The driven wheel of a warehouse robot turns on a fixed hollow axle. Design the part between bearings and tyre; 600 a year. z runs along the axle from the tyre's middle.

- Two sealed ball bearings, 70 x 90 x 10 mm, at z −23 to −13 and 0 to 10. Their outer rings turn.
- Lip seal, 75 x 90 x 8 mm, at z 11 to 19.
- The axle's flange, 112 mm across, starts at z 20; the fork's face is at z 28.
- Bolt-on tyre: 50 mm wide, 135 mm bore, slid on. Its flange lies at z −25, with six M5 screws on a 124 mm circle.
- Drive cap: 112 mm centring diameter, face at z −23, six M5 screws on a 101 mm circle.
- Load 3.6 kN, torque 35 Nm, 174 rpm. The gearbox inside warms it by some 30 K.

Because the outer rings turn under a steady load, they creep unless they are gripped. The seats are bored 0.03 mm under 90 mm. In aluminium, 30 K of warming would open the seat by 11 × 10⁻⁶ × 90 × 30 = 0.03 mm more than the bearing grows, and the grip would be gone. The hub is therefore C45, turned from thick tube and blackened.

An 84 mm shoulder between the seats sets the bearings' distance. The second seat runs on to z 19, so the seal shares its bore. Beyond it the hub opens to 116 mm and reaches over the axle's flange with 2 mm all round, which keeps coarse dirt off the seal.

Outside, it is a plain 135 mm cylinder with 0.04 mm of play: the tyre slides on, and no press fit squeezes the bearing seats. A recess 2 mm deep centres the drive cap. Both screw circles are tapped from the same side, 12 mm deep.

The model, in build123d:

```python
"""Wheel hub."""

import math
from functools import cache
from build123d import *

WHEEL_W = 50
RIM_D = 135
TYRE_PCD = 124
AXLE_END = -23
HUB_BORE = 90
HUB_FLANGE = 112
CAP_PCD = 101
BEARING_W = 10
SEAL_Z = 11
SEAL_W = 8
SLIP = 0.04
HUB_PRESS = 0.03  # N7 for the turning outer rings; the hub is steel, so the fit stays as it warms
PITCH = {3: 0.5, 4: 0.7, 5: 0.8, 6: 1, 8: 1.25, 10: 1.5}
UNDER_FACE = (Align.CENTER, Align.CENTER, Align.MAX)


def polar(radius, angle):
    return radius * math.cos(math.radians(angle)), radius * math.sin(math.radians(angle))


def bolt_circle(diameter, count, start=0):
    return [polar(diameter / 2, start + 360 * i / count) for i in range(count)]


def underside(z):
    """The plane at that height seen from below; x stays, y turns round."""
    return Plane((0, 0, z), x_dir=(1, 0, 0), z_dir=(0, 0, -1))


def holes(plane, spots, d, depth):
    """Holes that go in from a face, against its normal."""
    with Locations([plane.location * Pos(*spot) for spot in spots]):
        Cylinder(d / 2, depth, align=UNDER_FACE, mode=Mode.SUBTRACT)


def tapped(plane, spots, size, depth, run_out=3):
    """Blind threads, drilled some pitches deeper."""
    holes(plane, spots, size, depth)
    holes(plane, spots, size - PITCH[size], depth + run_out * PITCH[size])


def outline(plane, points, radius=0):
    """A polygon; a third number on a point is that corner's own radius."""
    with BuildSketch() as sketch:
        area = sum(a[0] * b[1] - a[1] * b[0] for a, b in zip(points, [*points[1:], points[0]]))
        Polygon(*[p[:2] for p in (points if area > 0 else points[::-1])], align=None)
        for p in points:
            if r := (p[2] if len(p) > 2 else radius):
                fillet(sketch.vertices().sort_by_distance((*p[:2], 0))[0], r)
    return plane * sketch.sketch


def chamfered(profile):
    """The corners (r, z) of a turned profile; a third number is a chamfer there."""
    points = []
    for before, p, after in zip([profile[-1], *profile], profile, [*profile[1:], profile[0]]):
        if len(p) == 2:
            points.append(p)
            continue
        for q in (before, after):
            k = p[2] / math.dist(p[:2], q[:2])
            points.append((p[0] + (q[0] - p[0]) * k, p[1] + (q[1] - p[1]) * k))
    return points


def turned(profile):
    return outline(Plane.XZ, chamfered(profile))


CAP_HOLES = bolt_circle(CAP_PCD, 6, 30)
TYRE_HOLES = bolt_circle(TYRE_PCD, 6)
HUB_RECESS, HUB_THREAD, HUB_SEAT = SEAL_Z + SEAL_W, 12, (HUB_BORE - HUB_PRESS) / 2
WHEEL_HUB = [(HUB_FLANGE / 2, -WHEEL_W / 2, 0.5), ((RIM_D - SLIP) / 2, -WHEEL_W / 2, 1), ((RIM_D - SLIP) / 2, WHEEL_W / 2, 1), (HUB_FLANGE / 2 + 2, WHEEL_W / 2, 0.5), (HUB_FLANGE / 2 + 2, HUB_RECESS), (HUB_SEAT, HUB_RECESS, 0.8),
             (HUB_SEAT, 0), (HUB_BORE / 2 - 3, 0), (HUB_BORE / 2 - 3, AXLE_END + BEARING_W), (HUB_SEAT, AXLE_END + BEARING_W), (HUB_SEAT, AXLE_END, 0.8), (HUB_FLANGE / 2, AXLE_END)]


@cache
def make_wheel_hub():
    with BuildPart() as hub:
        revolve(turned(WHEEL_HUB), Axis.Z)
        tapped(underside(AXLE_END), CAP_HOLES, 5, HUB_THREAD)
        tapped(underside(-WHEEL_W / 2), TYRE_HOLES, 5, HUB_THREAD)
    return hub.part


result = make_wheel_hub()
```
